A slotted link slides over this stud each time an oven door moves, and the slot's end pulls on it when the door is fully open.

Datum: outer face of the plate that carries the stud; mm.

- Carrier: plate and chamber wall, together 2.1 thick, with a 3.0 hole. Both sides can be reached when the stud goes in.
- Link: 1.2 thick, slot 5.4 wide, middle 3.7 from the datum. It moves 0.8 sideways either way and must not come off.
- Pull: 150 N across the stud, when someone leans on the open door.
- The link also rubs on it, and that friction helps to hold the door.
- The wall behind is hot; grease may reach the stud.
- One per oven, 300,000 a year.

At this volume a cold-headed rivet is the natural form: C10C wire, headed, zinc plated and set in the wall. It needs no thread that could work loose.

The shoulder is 5 mm in diameter, 0.4 mm less than the slot. It is 5.3 mm long, which leaves 1 mm between link and head, more than the 0.8 mm of side movement. The head, 8 mm across and 1 mm thick, overlaps the slot by 1.3 mm on each side and keeps the link on.

With the link at its outermost, the bending moment is 150 × 4.5 = 675 N·mm. That is 55 MPa in the shoulder. The 3 mm tail would see 255 MPa if it took the bending alone, so the shoulder must seat hard on the plate and share it. Setting the rivet swells the tail to fill its hole and forms a 4.5 mm head behind. This joint should be pull-tested.

CAD program (CadQuery, mm):

```python
"""Wall stud, as set. Before setting, its tail is plain, 2.85 in diameter and about 4.3 long, and enters the hole freely."""

import cadquery as cq

T = 0.6
MID_X = 163
CHAMBER_W = 274
RIGHT = MID_X + CHAMBER_W / 2
DOOR_W = 284
PLAY = 0.2
LINK_T = 1.2
LINK_X = MID_X + DOOR_W / 2 + PLAY + LINK_T / 2
RIVET_D = 5
RIVET_TAIL = 3
RIVET_HEAD = (8, 1)
STUD_PLATE = (26, 20, 1.5)  # length, width and thickness of the plate that carries the stud
STUD_L = LINK_X + LINK_T / 2 + 1 - RIGHT - T - STUD_PLATE[2]
shoulder = STUD_L
grip = STUD_PLATE[2] + T

pin = (
    cq.Workplane("XY")
    .circle(RIVET_D / 2)
    .extrude(shoulder)
    .faces("<Z")
    .workplane()
    .circle(RIVET_TAIL / 2)
    .extrude(grip)
    .faces(">Z")
    .workplane()
    .circle(RIVET_HEAD[0] / 2)
    .extrude(RIVET_HEAD[1])
    .faces("<Z")
    .workplane()
    .circle(2.25)
    .extrude(0.8)
)

result = pin
```
